A side branch on a vertical post carries the whole sampling unit of a floating water sampler, and this piece joins the two. The datum is the point where their axes cross at 90°. Post and branch are PVC pipes, 18.0 mm outside. The post runs through, and the branch can be cut to suit. The fitter must be able to slide and turn the joint until the unit is in line, and then fix it for good. In a snatch the branch bends the joint with 10 N m in the plane of both pipes. A hollow fender surrounds the place: it leaves 22 mm to either side of the post and 14 mm behind it, and has a deck 14 mm below the datum on which the piece may stand. It works under water. Make 10 a year.

The joint has to be adjustable first and permanent afterwards, so it is a slit clamp that is also bonded. I print it in resin, since ten a year can't carry a mould, and epoxy holds resin to PVC.

The sleeve is 25 mm outside and 28 mm long, so it stands on the fender's deck. Its lugs reach 21.5 mm to one side, inside the 22 mm allowed. Two M3 screws close the 1 mm slit and hold the setting while the epoxy cures.

The branch sits in a socket 24 mm outside and 20 mm deep that starts 12 mm from the post's axis, which leaves 3 mm of resin between the bores. The ring of the socket, 24 by 18.1 mm, has a section modulus of about 918 mm³, so 10 N m gives 11 MPa. Lead-ins of 0.5 mm help the pipes in.

CAD program (CadQuery, mm):

```python
"""Tee clamp. The post runs along z and the branch leaves toward -x; z = 0 is the sleeve's lower end, and the datum is at z = 14."""

import cadquery as cq

PIPE_D = 18
FITTING_D = 24
GLUE_GAP = 0.1
SOCKET_D = PIPE_D + GLUE_GAP
LEAD_IN = 0.5
CLAMP_D, LUG_T, LUG_REACH, LUG_SCREW, LUG_END, LUG_FILLET = 25, 10, 21.5, 17, 6, 2
CLAMP_SLIT = 1  # the sleeve grips when the lugs have closed by half of this, and they meet before they can crack
M3_CLEAR = 3.4
TEE_L, TEE_BRANCH, TEE_FLOOR = 28, 32, 12


def lug_screws(length):
    return [LUG_END, length - LUG_END]


def lug_roots(part, length):
    """The upright edges where a pair of lugs meets the sleeve."""
    return part.edges("|Z").edges(cq.selectors.BoxSelector((-LUG_T, -CLAMP_D / 2, 0), (LUG_T, -LUG_T, length)))


def make_slit_clamp(length, arm):
    """A sleeve along z with its lugs toward -y, and whatever it carries."""
    lugs = (
        cq.Workplane("YZ")
        .center(-LUG_REACH / 2, length / 2)
        .rect(LUG_REACH, length)
        .extrude(LUG_T / 2, both=True)
        .edges("|X")
        .fillet(3)
    )
    clamp = cq.Workplane("XY").circle(CLAMP_D / 2).extrude(length).union(lugs)
    clamp = lug_roots(clamp, length).fillet(LUG_FILLET).union(arm)

    clamp = clamp.cut(cq.Workplane("XY").circle(SOCKET_D / 2).extrude(length))
    lead_r = SOCKET_D / 2 + LEAD_IN
    for z, into in ((0, 1), (length, -1)):
        lead_in = (
            cq.Workplane("XZ")
            .polyline([(0, z), (lead_r, z), (0, z + into * lead_r)])
            .close()
            .revolve(360, (0, 0), (0, 1))
        )
        clamp = clamp.cut(lead_in)

    slit = (
        cq.Workplane("XY")
        .box(CLAMP_SLIT, 2 * LUG_REACH, length, centered=(True, True, False))
        .translate((0, -LUG_REACH, 0))
    )
    screws = (
        cq.Workplane("YZ")
        .pushPoints([(-LUG_SCREW, z) for z in lug_screws(length)])
        .circle(M3_CLEAR / 2)
        .extrude(LUG_T / 2, both=True)
    )
    return clamp.cut(slit).cut(screws)


def make_pipe_boss(height, reach):
    """A socket for a pipe that stands off a clamp toward -x."""
    return cq.Workplane("YZ", origin=(0, 0, height)).circle(FITTING_D / 2).extrude(-reach)


def socket_room(height, floor, mouth):
    return (
        cq.Workplane("XZ", origin=(0, 0, height))
        .polyline([
            (-floor, 0),
            (-floor, SOCKET_D / 2),
            (-(mouth - LEAD_IN), SOCKET_D / 2),
            (-mouth, SOCKET_D / 2 + LEAD_IN),
            (-mouth, 0),
        ])
        .close()
        .revolve(360, (0, 0), (1, 0))
    )


tee = make_slit_clamp(TEE_L, make_pipe_boss(TEE_L / 2, TEE_BRANCH))
tee = tee.cut(socket_room(TEE_L / 2, TEE_FLOOR, TEE_BRANCH))

result = tee
```
